- Two per instrument, 200 a year: one at each side of a swing-up door, joining it to hinge, gas spring and lock.
- Datum, in mm: hinge axis, y rearwards, z up, x outwards from the arm's mid-plane. Swing 85°.
- Hinge: 5 shoulder screw with M4 thread, entering from inside; the fixed post's face is at x −5.5.
- Door: M4 inserts in vertical seats at y −8.5, z −55 and y −23.5, z −207.
- Gas spring: 25 N, also the end stop of the swing, on an M5 screw at y 12.5, z −74.
- Lock, right side only: a 6 bolt at y 2.5, z −243 slides in from outside as far as x 0. It must stop the door opening.
- Obstacles when shut: door wall at y −6.5, but at y −4.8 from z −12 to −21; fixed beam behind y 7.5, z −47 to −27.
- Hand pull: 30 N on the door at z −266.

The arm has to pass between the door's top wall and a fixed beam, then spread to four connections. A 10 mm plate of aluminium 6061-T6, milled to profile and anodised, does this in one piece. It is symmetrical about its mid-plane, so one drawing serves both sides, and both carry the lock notch.

The neck is 9 mm deep and clears the beam by 2 mm. Pushed at mid-width against its end stop, the door loads each hinge with (30 × 266 / 75 − 30) / 2 = 38 N, as hand and stop act against each other on the same side of the hinge. At the neck's foot, 39 mm below, that gives 38 × 39 / (10 × 9² / 6) = 11 MPa.

A lug reaches back to the spring's M5 thread, √(12.5² + 74²) = 75 mm from the hinge. The two door screws pass through 10 mm of metal.

The notch is 8 mm wide for the 6 mm bolt and open below. Behind it stand 8 mm of metal, which meet the bolt when someone pulls: 30 × 266 / 243 = 33 N.

CAD program (OpenSCAD, mm):

```openscad
// Door arm, as it stands with the door shut. The hinge axis, the brief's datum, lies at y 37.5, z 487 here.

$fn = 96;

HINGE = [37.5, 487];
ARM_T = 10;
ARM_PADS = [[29, 432], [14, 280]];
STRUT_TOP = [50, 413];
BOLT = [40, 244];
ARM_R = 4.5;
HINGE_R = 5.5;
eps = 0.01;

y1 = ARM_PADS[0][0];
z1 = ARM_PADS[0][1];
y2 = ARM_PADS[1][0];
z2 = ARM_PADS[1][1];

// Corners of the side view, as [y, z]
side = [
    [34, HINGE[1]], [34, z1 + 16], [y1, z1 + 9], [y1, z1 - 9], [y2, z2 + 9], [y2, 234], [52, 234], [52, 254], [y2 + 10, z2 - 14],
    [y2 + 10, z2 + 12], [35, 385], [58, 405], [58, 420], [y1 + 10, z1 - 9], [y1 + 10, z1 + 8], [43, z1 + 14], [43, HINGE[1]]
];

function unit(v) = v / norm(v);

// Points of an arc that starts at angle a and turns by sweep
function arc(c, r, a, sweep) =
    let (n = max(1, ceil(abs(sweep) * $fn / 360)))
    [for (i = [0 : n]) c + r * [cos(a + sweep * i / n), sin(a + sweep * i / n)]];

// Arc of radius r that rounds corner b between its neighbours a and c
function fillet(a, b, c, r) =
    let (
        u = unit(a - b),
        v = unit(c - b),
        half = acos(u * v) / 2,
        centre = b + unit(u + v) * r / sin(half),
        start = b + u * r / tan(half) - centre,
        turn = cross(b - a, c - b) > 0 ? 1 : -1
    )
    arc(centre, r, atan2(start[1], start[0]), turn * (180 - 2 * half));

module holes(places, d, depth) {
    for (p = places)
        translate([0, p[0] - eps, p[1]])
            rotate([-90, 0, 0])
                cylinder(d = d, h = depth + 2 * eps);
}

module pierce(points, d) {
    for (p = points)
        translate(p) circle(d = d);
}

// Fillet between the front edge of the arm and the hinge eye
module hinge_fillet() {
    dy = HINGE[0] - side[0][0] + ARM_R;
    dz = sqrt(pow(HINGE_R + ARM_R, 2) - dy * dy);
    polygon(concat(arc(HINGE - [dy, dz], ARM_R, 0, atan2(dz, dy)), [HINGE]));
}

module profile() {
    last = len(side) - 1;
    difference() {
        union() {
            polygon([
                side[0],
                for (i = [1 : last - 1]) each fillet(side[i - 1], side[i], side[i + 1], ARM_R),
                side[last]
            ]);
            translate(HINGE) circle(HINGE_R);
            hinge_fillet();
        }
        pierce([HINGE], 4);
        pierce([STRUT_TOP], 5);
        translate([BOLT[0], BOLT[1] - 10])
            hull()
                for (s = [-1, 1])
                    translate([0, s * 22 / 2]) circle(d = 8);
    }
}

// It stiffens the door, and takes hinge pin, gas spring and lock bolt
module arm() {
    difference() {
        rotate([90, 0, 90])
            linear_extrude(ARM_T, center = true)
                profile();
        holes(ARM_PADS, 4.5, 10);
    }
}

arm();
```
